Inside a mower's steel control box, each of two 6 kg batteries must be kept from sliding on the flat floor while the machine shakes and tilts 40 degrees in any direction. A battery measures 181 × 77 mm at its foot, with edges broken 1.5 mm, and a separate clamp holds it down by two M6 bolts that pass through the floor 48 mm in front of and behind its centre. The shop makes 400 of these holders a year.

Holding down is the clamp's job, so this piece only has to stop sideways movement. At 40 degrees the battery pushes with 6 × 9.81 × sin 40° = 38 N, and low lips are enough even with shocks.

I cut a cross from 1.5 mm DC01 by laser and fold up four lips, 20 mm high. Those at the ends are 60 mm wide and those along the sides 150 mm. With the corners left open there is nothing to weld or seal there, and water runs out. The tray is welded to the box floor and powder coated with it.

The lips leave 0.3 mm on every side, so the battery drops in but can't rattle. The 1.5 mm inside bends match its broken edges. Across the lips the tray is 80.6 mm, which clears the clamp bolts by 4.7 mm each.

The part in CadQuery (millimetres):

```python
"""Battery tray."""

import cadquery as cq

SKIN = 1.5
BATTERY = (181, 77, 167)
BATTERY_PLAY = 0.3


def folded(plane, inside, wide):
    """A sheet folded up at both ends, with an inside bend radius of SKIN."""
    x = inside / 2 + BATTERY_PLAY + SKIN
    r = 2 * SKIN  # outside bend radius
    return (
        cq.Workplane(plane)
        .moveTo(-x, 20)
        .vLineTo(r)
        .tangentArcPoint((r, -r))
        .hLineTo(x - r)
        .tangentArcPoint((r, r))
        .vLineTo(20)
        .hLineTo(x - SKIN)
        .vLineTo(r)
        .tangentArcPoint((-SKIN, -SKIN))
        .hLineTo(-x + r)
        .tangentArcPoint((-SKIN, SKIN))
        .vLineTo(20)
        .close()
        .extrude(wide / 2, both=True)
    )


tray = folded("XZ", BATTERY[0], 60).union(folded("YZ", BATTERY[1], 150))

result = tray
```
